When our parts washer is moved or stored, its mains cord hangs coiled on the back. Design the hook for it. It sits on the cabinet's flat back wall, which is 1 mm steel, with its support 1,150 mm over the floor.

The cord is 8.4 mm thick and hangs in two turns, about 215 mm across. A narrow strap, up to 5 mm wide, ties it down 14 mm from the wall. The cord must not slip off when the machine is carried, and must not bend over a cut edge, since its sheath carries mains wires.

Allow for a downward tug of 50 N, 25 mm from the wall. The hook may stand out 60 mm at most, because the washer is pushed back into a bay. The room is a damp workshop. We need 3,000 a year.

The danger here is a worn sheath, so the cord's path shapes the hook. It is a channel of 1.5 mm DC01, 30 mm wide and 50 mm deep, with one leg on the wall and the other as a lip. The legs are 24 mm high. Even two turns lying on each other, 17 mm, stay behind the lip.

On both sides a wing is folded down by 30 degrees, and the cradle becomes 54 mm wide. At the wings' tips the coil slopes by only asin(27 / 107) = 15 degrees, so it lifts clear of the cut edges. Tumbling rounds the edges as well.

Two slots, 9 and 19 mm from the wall, take the strap.

The tug of 50 N bends the fold at the wall with 50 x 24.25 / (30 x 1.5² / 6) = 108 MPa, which the steel bears. The hook is cut by laser, folded, welded to the wall and powder coated with the cabinet.

CAD program (OpenSCAD, mm):

```openscad
// Cord hook. A channel with two wings folded down, so that the cord hangs on no cut edge.
// Origin: the middle of the channel's underside; the wall is at y = -25, and z points up.

$fn = 96;

FRAME_SHEET = 1.5;  // the hook's sheet
HOOK_W = 30;
HOOK_OUT = 50;
HOOK_H = 24;
// its wings and their angle; its strap from the wall
HOOK_WING = 15;
HOOK_DROOP = 30;
HOOK_STRAP = 14;
SIDES = [-1, 1];
// for ties 4.8 wide; from slot to slot
TIE_SLOT = [6, 3];
TIE_BRIDGE = 10;
eps = 0.01;

// Section of a bend and the flat after it, from the origin towards +x and up.
// It starts t inside the sheet that it joins.
module fold(t, flat, angle) {
    steps = ceil($fn * angle / 360);
    run = flat * [cos(angle), sin(angle)];
    outer = [for (i = [0 : steps]) let (a = angle * i / steps)
        [2 * t * sin(a), 2 * t * (1 - cos(a))]];
    inner = [for (i = [steps : -1 : 0]) let (a = angle * i / steps)
        [t * sin(a), 2 * t - t * cos(a)]];
    polygon(concat(
        [[-t, 0]], outer,
        [outer[steps] + run, inner[0] + run],
        inner, [[-t, t]]
    ));
}

// A square flange on the edge x = 0, depth high outside; it goes up for a positive angle.
module flange(length, t, depth, angle = 90) {
    rotate([90, 0, 0])
        linear_extrude(length, center = true)
            translate([0, angle < 0 ? t : 0])
                scale([1, angle < 0 ? -1 : 1])
                    fold(t, depth - 2 * t, abs(angle));
}

// Slots for cable ties through a flat; their long way is x.
module tie_slots(points, t) {
    for (p = points)
        translate([p[0], p[1], -eps])
            linear_extrude(t + 2 * eps)
                hull()
                    for (s = SIDES)
                        translate([s * (TIE_SLOT[0] - TIE_SLOT[1]) / 2, 0])
                            circle(d = TIE_SLOT[1]);
}

// A bent channel along x, open to +z.
module make_channel(length, width, height, t) {
    y = width / 2 - 2 * t;
    translate([-length / 2, -y, 0])
        cube([length, 2 * y, t]);
    for (s = SIDES)
        rotate([0, 0, s * 90])
            translate([y, 0, 0])
                flange(length, t, height);
}

y = HOOK_OUT / 2 - 3 * FRAME_SHEET;

difference() {
    union() {
        make_channel(HOOK_W, HOOK_OUT, HOOK_H, FRAME_SHEET);
        for (turn = [0, 180])
            rotate([0, 0, turn])
                translate([HOOK_W / 2, 0, 0])
                    flange(2 * y, FRAME_SHEET, HOOK_WING, angle = -HOOK_DROOP);
    }
    tie_slots([for (s = SIDES) [0, HOOK_STRAP - HOOK_OUT / 2 + s * TIE_BRIDGE / 2]], FRAME_SHEET);
}
```
